The rotating top of a drone motor joins magnet ring, shaft and propeller, at up to 5,000 rpm, 80 N of thrust and 2.5 N m. Heights count from the arm's axis. The magnet ring, 69 mm outside and 66.4 mm inside, ends at z = 38; an 8 mm shaft is pressed in from above, its 10 mm head bears on this part at z = 48 and centres the propeller's hub, and the upper bearing's top face lies at z = 35, with a 1.2 mm spring between it and this part. The propeller's hub seats at z = 48 with four M3 screws on a 20 mm circle that reach 9 mm down, and can go on in any of four positions; 24 mm to either side of the shaft its blade bolts hang below the seat, their nuts down to z = 41.8 and their tips to z = 38.5. Damp, dusty air must pass through to cool the windings, and the yearly need is 4,000.

Balance at 5,000 rpm asks for ring, shaft and hub on one axis, so the shaft's bore and the ring's spigot are turned in one chucking from 6061-T6. After assembly it is balanced.

Thrust passes from hub to shaft through a 26 mm boss, which has full depth for the four M3 threads. The disc round it carries only the ring and the torque, so 2 mm is enough: 2.5 N m at 23 mm radius is 109 N, shared by eight bridges of 6.6 × 2 mm.

The disc's top lies at z = 40 and clears the blade nuts by 1.8 mm. The bolts' tips reach lower, into the disc itself. Eight 11 mm vents on a 46 mm circle give them room in all four hub positions, and let the cooling air out.

A 2.5 mm deep spigot centres the magnet ring for bonding. A 12 mm nose reaches down to z = 36.2 and presses the spring on the bearing's inner ring.

CAD program (CadQuery, mm):

```python
"""Motor bell."""

import cadquery as cq

LEAD = 0.5  # lead-in chamfer
MOTOR_D = 69
POST_TOP = 35
BEARING_SIZE = (8, 19, 6)
RING_BORE, RING_ZS = 66.4, (16, 38)
BELL_TOP, SEAT_D, SEAT_Z = 40, 26, 48
VENT_D, VENT_PCD, VENTS = 11, 46, 8  # a vent takes each blade bolt's tip, whichever way the hub goes on
SPRING_GAP = 1.2  # a wave spring between bell and upper bearing preloads the pair, and takes up 0.4 either way
HUB_PCD = 20

SPIGOT_Z, SPIGOT_BORE, BELL_NOSE_D = RING_ZS[1] - 2.5, RING_BORE - 3, 12
SHAFT_D = BEARING_SIZE[0]
BELL_NOSE_Z = POST_TOP + SPRING_GAP

under, spigot, bore = RING_ZS[1], RING_BORE / 2 - 0.02, SHAFT_D / 2

vents = (
    cq.Workplane("XY", origin=(0, 0, under))
    .polarArray(VENT_PCD / 2, 0, 360, VENTS)
    .circle(VENT_D / 2)
    .extrude(BELL_TOP - under)
)
hub_holes = (
    cq.Workplane("XY", origin=(0, 0, under))
    .polarArray(HUB_PCD / 2, 45, 360, 4)
    .circle(3 / 2)
    .extrude(SEAT_Z - under)
)

bell = (
    cq.Workplane("XZ")
    .polyline([
        (bore, BELL_NOSE_Z),
        (BELL_NOSE_D / 2, BELL_NOSE_Z),
        (BELL_NOSE_D / 2, under),
        (SPIGOT_BORE / 2, under),
        (SPIGOT_BORE / 2, SPIGOT_Z),
        (spigot - 0.3, SPIGOT_Z),
        (spigot, SPIGOT_Z + 0.3),
        (spigot, under),
        (MOTOR_D / 2, under),
        (MOTOR_D / 2, BELL_TOP - 1),
        (MOTOR_D / 2 - 1, BELL_TOP),
        (SEAT_D / 2, BELL_TOP),
        (SEAT_D / 2, SEAT_Z - LEAD),
        (SEAT_D / 2 - LEAD, SEAT_Z),
        (bore + LEAD, SEAT_Z),
        (bore, SEAT_Z - LEAD),
    ])
    .close()
    .revolve(360, (0, 0, 0), (0, 1, 0))
    .cut(vents)
    .cut(hub_holes)
)

result = bell
```
